A coloured strip closes the gap between bumper and fascia at each end of the robot. The same piece must fit nose and tail: 2,000 a year.

Heights are from the ground. The skin's line at height 68 is an arc of radius 750; above that it leans in by 6°. The strip runs from 68 up to the fascia's flange, which rests on it at 90 and falls inwards by 0.6°. Side panels begin 333 mm from the middle.

Four M5 screws come down through the flange into posts with their tops at 69. They stand 82 and 302 mm to either side, 31 inside the skin's line. Two marker lamps, 25 wide and 11.5 high, show at the lower edge, 290 to either side. Each is screwed from below, 23 inside the line, through an ear whose top is at 75.

The bumper takes the knocks.

Everything here can be drawn up or down: the lamps enter from below, the screws from above, and the skin already leans by 6°. So I mould it in coloured ABS in a tool that opens vertically, with no slides, and it needs no paint.

The section is an angle, 3 mm thick. Its upright is the visible skin; its top reaches 41 mm in, under the fascia's flange, and falls by the same 0.6° so that the two lie flat. Four bosses, 10 mm across, run down to the posts. The screws' clamping force then passes through them and doesn't bend the top.

Two notches in the lower edge, 28 wide and 13 high, take the lamps, and a small boss with a cored pilot hole behind each takes its tapping screw. The ends stop 0.5 mm short of the side panels. The piece is symmetrical, so it fits either end.

The model, in CadQuery:

```python
"""Band."""

import math
import cadquery as cq

LENGTH = 1150
HEIGHT = 254
SKIN_PLAN = (404, 558, 750, 110)  # 10 or more inside the bumper, from the nose to well round each corner
SKIN_T, SEAM, LEAN = 3, 0.5, 6  # wall, gap between neighbours, inward lean in degrees
SKIN_Z, BAND_TOP = 68, 90
FASCIA_HALF = 333
FLANGE_IN = 41
FLANGE_DRAFT = 0.6
LAMP_X, LAMP_NOTCH, LAMP_SCREW_IN, LAMP_EAR_Z = 290, (28, 13), 23, 75
BAND_SCREW_X, BAND_SCREW_IN, BAND_BOSS_Z = (82, 302), 31, 69
CLEAR = {3: 3.4, 4: 4.5, 5: 5.5, 6: 6.6, 8: 9, 10: 11, 12: 13.5}
PILOT = {2.9: 2.4, 4.2: 3.4}  # for tapping screws in ABS
BOTH = (1, -1)


def tan(degrees):
    return math.tan(math.radians(degrees))


def lean(z):
    """How far the skin has leant in at this height."""
    return (z - SKIN_Z) * tan(LEAN)


BOW_Y = SKIN_PLAN[2] - SKIN_PLAN[1]  # centre of the nose's arc


def nose_y(x, inset):
    return BOW_Y - math.sqrt((SKIN_PLAN[2] - inset) ** 2 - x**2)


def nose_plane(x, inset, z):
    """Touches the nose at x, and faces out."""
    out = cq.Vector(x, nose_y(x, inset) - BOW_Y, 0).normalized()
    return cq.Plane(origin=(x, nose_y(x, inset), z), xDir=(-out.y, out.x, 0), normal=(out.x, out.y, 0))


def round_nose(section, half_angle=30):
    """A section of (inset, z) points, swung along the nose."""
    return (
        cq.Workplane("YZ")
        .polyline([(inset - SKIN_PLAN[1], z) for inset, z in section])
        .close()
        .revolve(2 * half_angle, (BOW_Y, 0, 0), (BOW_Y, 1, 0))
        .rotate((0, BOW_Y, 0), (0, BOW_Y, 1), -half_angle)
    )


def cored_pilot(screw, depth):
    """A moulded hole for a tapping screw, with draft; its mouth is at z = 0."""
    radius = PILOT[screw] / 2 + 0.05
    return cq.Solid.makeCone(radius, radius - depth * tan(0.6), depth)


def flange_z(inset):
    """The seat between band and fascia, which falls by the fascia's draft."""
    return BAND_TOP - inset * tan(FLANGE_DRAFT)


def at_points(solid, points, z):
    """Copies of a solid, standing at height z."""
    return (
        cq.Workplane("XY", origin=(0, 0, z))
        .pushPoints(points)
        .eachpoint(lambda loc: solid.moved(loc), useLocalCoordinates=True)
    )


BAND_SCREWS = [(side * x, nose_y(x, BAND_SCREW_IN)) for side in BOTH for x in BAND_SCREW_X]
LAMP_PLANES = [nose_plane(side * LAMP_X, 0, SKIN_Z) for side in BOTH]
LAMP_SCREWS = [plane.toWorldCoords((0, 0, -LAMP_SCREW_IN)).toTuple()[:2] for plane in LAMP_PLANES]


def make_band():
    """The orange band under a fascia; nose and tail take the same piece."""
    top = flange_z(lean(BAND_TOP))
    band = round_nose([
        (0, SKIN_Z),
        (lean(top), top),
        (FLANGE_IN, flange_z(FLANGE_IN)),
        (FLANGE_IN + 0.1, flange_z(FLANGE_IN) - SKIN_T),
        (lean(top - SKIN_T) + SKIN_T, top - SKIN_T),
        (SKIN_T, SKIN_Z),
    ])
    band = band.intersect(cq.Workplane("XY").box(2 * (FASCIA_HALF - SEAM), 2 * LENGTH, 2 * HEIGHT))

    width, height = LAMP_NOTCH
    half_top = width / 2 - height / tan(87)
    for plane in LAMP_PLANES:
        notch = (
            cq.Workplane(plane)
            .polyline([(-width / 2, 0), (width / 2, 0), (half_top, height), (-half_top, height)])
            .close()
            .extrude(6, both=True)
        )
        band = band.cut(notch)

    boss = cq.Solid.makeCone(5, 5.3, BAND_TOP - BAND_BOSS_Z - 2)
    clearance = cq.Solid.makeCone(CLEAR[5] / 2 + 0.25, CLEAR[5] / 2, BAND_TOP - BAND_BOSS_Z)
    band = band.union(at_points(boss, BAND_SCREWS, BAND_BOSS_Z))
    band = band.cut(at_points(clearance, BAND_SCREWS, BAND_BOSS_Z))

    ear = cq.Solid.makeCone(3.2, 3.4, BAND_TOP - LAMP_EAR_Z - 2)
    band = band.union(at_points(ear, LAMP_SCREWS, LAMP_EAR_Z))
    return band.cut(at_points(cored_pilot(2.9, 11), LAMP_SCREWS, LAMP_EAR_Z))


result = make_band()
```
